Side guard that keeps hands and branches out of a mower's left rubber track. The origin is the lower rear fixing; x is forward, z up.

- Fixings: four M8 threads at x 0 and 564, z 0 and 109 mm, in pads whose faces lie 6 mm outside the track's edge.
- The guard lies within the track loop, seen from the side. The loop's inside runs from x −411 to 1,012, with its upper run at z 199 and its lower run at z −97.
- Under drive the rear run pulls straight, and passes x −241 at z −64.
- A spanner must reach the track's tension screw at x 424 to 476, z 93. The drive shaft's end, at x −316, z 104, must stay visible.
- Mud must wash out with a hose.

300 a year.

A large, lightly loaded panel suits 2 mm DC01, laser-cut and folded. It spans x −391 to 975, with rounded ends that follow the loop.

A flat sheet this long would flap, so both long edges are folded inward. The upper lip ends at z 190, 9 mm under the track's upper run. The lower lip starts only at x −216, ahead of the place where the taut rear run passes.

A 146 mm wide window, open at the top, gives the spanner room to swing on the tension screw. Three upright slots, 8 mm wide and 40 mm high, show the shaft's end. Eighteen crescent slots, each 96 mm high and about 8 mm wide, let a hose jet in and mud out. The four bolt holes are 10 mm, which allows for the spread of welded pads. Edges that a hand can meet are broken by 0.3 mm.

A hand would pass through the bare window to the running track, so the window has a cover, taken off only to set the track. The cover is a piece of its own, and is asked of its designer: 2 mm sheet on the outside, 186 x 147 mm (x 347 to 533, z 43 to 190), with four 7.6 mm holes for M6x10 screws. This guard holds their clinch nuts, at x 357 and 523, z 53 and 161. The mower must not run without the cover.

One round hole of 60 mm would show the shaft's end too, but would let fingers through to the track and sprocket. The three slots stand at x −331, −316 and −301, z 104. They and the crescents are 8 mm wide because the shaft's end turns 30 mm behind the sheet, and the wheels' rims 40 mm. ISO 13857 asks for 20 mm behind a slot of 8 mm, but for 80 mm behind one of 10 mm.

The part in build123d (millimetres):

```python
"""Left skirt. The brief's origin, the lower rear fixing, lies at x = -274, y = 0, z = 129 here."""

from math import acos, atan2, cos, dist, pi, radians, sin, tan
from build123d import *

EDGE_BREAK, OPEN_HOLE = 0.3, 25  # brushed onto the cut edges of sheet pieces that are too large to tumble; screws and fittings cover the smaller round holes
CLEAR = {3: 3.4, 4: 4.5, 6: 6.6, 8: 9, 10: 11, 12: 13}  # clearance holes
IDLER_R = 91
IDLER_X = 647
SKIRT_T = 2
SKIRT_TOP, SKIRT_FOOT, SKIRT_LIP = 303, 73, 22
SKIRT_ENDS, SKIRT_R = (-601, 646), (64, 55)
SKIRT_HEELS, HEEL_R = (-530, 480), 40
FOOT_LIP_ENDS = (-490, SKIRT_HEELS[1])  # the lower lip begins ahead of the taut rear run
WINDOW_X, WINDOW_Z = (93, 239), 192
SIGHT_SLOT_X, SIGHT_SLOT_Z, SIGHT_SLOT = (-605, -590, -575), 233, (40, 8)  # they show the drive shaft's end, and keep fingers off it
COVER_NUT_X, COVER_NUT_Z, CLINCH_HOLE = (83, 249), (182, 290), 8.7  # M6 clinch nuts hold the window's cover
CRESCENT_ROWS, CRESCENT_PITCH = ((-495, 5), (-233, 7), (329, 6)), 43.5
CRESCENT_Z, CRESCENT_H, CRESCENT_BOW = 195, 106, (20, 28)  # 8 wide, to keep fingers off the wheels
SKIRT_BOLT_X, SKIRT_BOLT_Z = (-274, 290), (129, 238)
CUT_OUT = Mode.SUBTRACT


def outline(corners):
    """A face through corners (x, y), or (x, y, radius) where the corner is rounded."""
    points, runs = [Vector(c[0], c[1]) for c in corners], []
    for k, p in enumerate(points):
        radius = corners[k][2] if len(corners[k]) > 2 else 0
        a, b = (points[k - 1] - p).normalized(), (points[(k + 1) % len(points)] - p).normalized()
        half = acos(max(-1, min(1, a.dot(b)))) / 2
        runs.append((p + a * (radius / tan(half)), p + (a + b).normalized() * (radius / sin(half) - radius), p + b * (radius / tan(half))) if radius else (p,))
    edges = []
    for run, following in zip(runs, runs[1:] + runs[:1]):
        edges += [Edge.make_three_point_arc(*run)] if len(run) > 1 else []
        edges += [Edge.make_line(run[-1], following[0])] if (run[-1] - following[0]).length > 1e-6 else []
    return Face(Wire(edges))


def tangents(circles):
    """The outward direction of each straight of a band laid anticlockwise round circles (x, y, radius)."""
    pairs = zip(circles, circles[1:] + circles[:1])
    return [atan2(b[1] - a[1], b[0] - a[0]) - acos((a[2] - b[2]) / dist(a[:2], b[:2])) for a, b in pairs]


def hull(circles):
    """The face inside a band laid anticlockwise round circles (x, y, radius)."""
    on = lambda c, angle: Vector(c[0] + c[2] * cos(angle), c[1] + c[2] * sin(angle))
    angles, edges = tangents(circles), []
    for k, circle in enumerate(circles):
        start, end = angles[k - 1], angles[k]
        if circle[2]:
            edges.append(Edge.make_three_point_arc(on(circle, start), on(circle, start + (end - start) % (2 * pi) / 2), on(circle, end)))
        edges.append(Edge.make_line(on(circle, end), on(circles[(k + 1) % len(circles)], end)))
    return Face(Wire(edges))


def folded(points, thickness, radius=None):
    """The section of a folded sheet: one face runs through the points, the metal lies to its left."""
    radius = radius or thickness
    ways = [(Vector(*b) - Vector(*a)).normalized() for a, b in zip(points, points[1:])]
    near, far = [], []
    for k, point in enumerate(points):
        a, b = ways[max(k - 1, 0)], ways[min(k, len(ways) - 1)]
        other = Vector(*point) + Vector(-(a + b).Y, (a + b).X) * (thickness / (1 + a.dot(b)))
        turn = a.cross(b).Z
        radii = (0, 0) if abs(turn) < 1e-9 else (radius + thickness, radius) if turn > 0 else (radius, radius + thickness)
        near.append((*point, radii[0]))
        far.append((other.X, other.Y, radii[1]))
    return outline(near + far[::-1])


def holes(places, diameter):
    """Round faces at those places, for a sketch to add or cut out."""
    return [Pos(*place) * Face(Wire.make_circle(diameter / 2)) for place in places]


def cut_edges(panel, thickness, open_from=OPEN_HOLE):
    """The rims of a sheet's outline, slots and open holes, on both skins."""
    faces = {}
    for face in panel.faces():
        for edge in face.edges():
            faces.setdefault(edge, []).append(face)
    covered = [edge for face in panel.faces() for wire in face.inner_wires() if len(wire.edges()) < 3 and wire.length < pi * open_from - 0.01 for edge in wire.edges()]
    corners = [edge for edge, pair in faces.items() if pair[0].normal_at(edge @ 0.5).get_angle(pair[-1].normal_at(edge @ 0.5)) > 45]
    return [edge for edge in corners if abs(edge.length - thickness) > 0.01 and edge not in covered]


def crescent():
    """One slot of the skirt, its tips on x = 0."""
    top, foot = Vector(0, CRESCENT_H / 2), Vector(0, -CRESCENT_H / 2)
    slot = Face(Wire([Edge.make_three_point_arc(foot, (CRESCENT_BOW[1], 0), top), Edge.make_three_point_arc(top, (CRESCENT_BOW[0], 0), foot)]))
    return slot.fillet_2d(1, slot.vertices())


def right_skirt_blank():
    """y = 0 is the inner face. The top and bottom edges are folded inward."""
    top, foot, lip = SKIRT_TOP + 5, SKIRT_FOOT - 4, SKIRT_LIP
    section = [(lip * sin(radians(60)) - SKIRT_T, top + lip * cos(radians(60))), (-SKIRT_T, top), (-SKIRT_T, foot), (10 - SKIRT_T, foot - 10)]
    with BuildPart() as skirt:
        with BuildSketch(Plane.YZ):
            add(folded(section, SKIRT_T))
        extrude(amount=IDLER_X + IDLER_R, both=True)
        with BuildSketch(Plane.XZ):
            tail, nose = [(x, SKIRT_TOP - radius, radius) for x, radius in zip(SKIRT_ENDS, SKIRT_R)]
            add(hull([tail, (SKIRT_HEELS[0], SKIRT_FOOT + HEEL_R, HEEL_R), (SKIRT_HEELS[1], SKIRT_FOOT, 0), nose]))
            for (rear, front), z in ((SKIRT_ENDS, SKIRT_TOP), (FOOT_LIP_ENDS, SKIRT_FOOT)):
                with Locations(((rear + front) / 2, z)):
                    Rectangle(front - rear, 2 * lip)
            add(outline([(WINDOW_X[0], WINDOW_Z, 10), (WINDOW_X[1], WINDOW_Z, 10), (WINDOW_X[1], top + lip), (WINDOW_X[0], top + lip)]), mode=CUT_OUT)
            with Locations([(x, SIGHT_SLOT_Z) for x in SIGHT_SLOT_X]):
                SlotOverall(*SIGHT_SLOT, rotation=90, mode=CUT_OUT)
            add(holes([(x, z) for x in COVER_NUT_X for z in COVER_NUT_Z], CLINCH_HOLE), mode=CUT_OUT)
            add(holes([(x, z) for x in SKIRT_BOLT_X for z in SKIRT_BOLT_Z], CLEAR[8] + 1), mode=CUT_OUT)
            with Locations([(x + k * CRESCENT_PITCH, CRESCENT_Z) for x, count in CRESCENT_ROWS for k in range(count)]):
                add(crescent(), mode=CUT_OUT)
        extrude(amount=2 * lip, both=True, mode=Mode.INTERSECT)
    return skirt.part


def left_skirt_blank():
    with BuildPart() as skirt:
        add(right_skirt_blank())
        mirror(about=Plane.XZ, mode=Mode.REPLACE)
    return skirt.part


blank = left_skirt_blank()
thickness = SKIRT_T
open_from = OPEN_HOLE

with BuildPart() as panel:
    add(blank)
    chamfer(cut_edges(panel.part, thickness, open_from), EDGE_BREAK)

result = panel.part
```
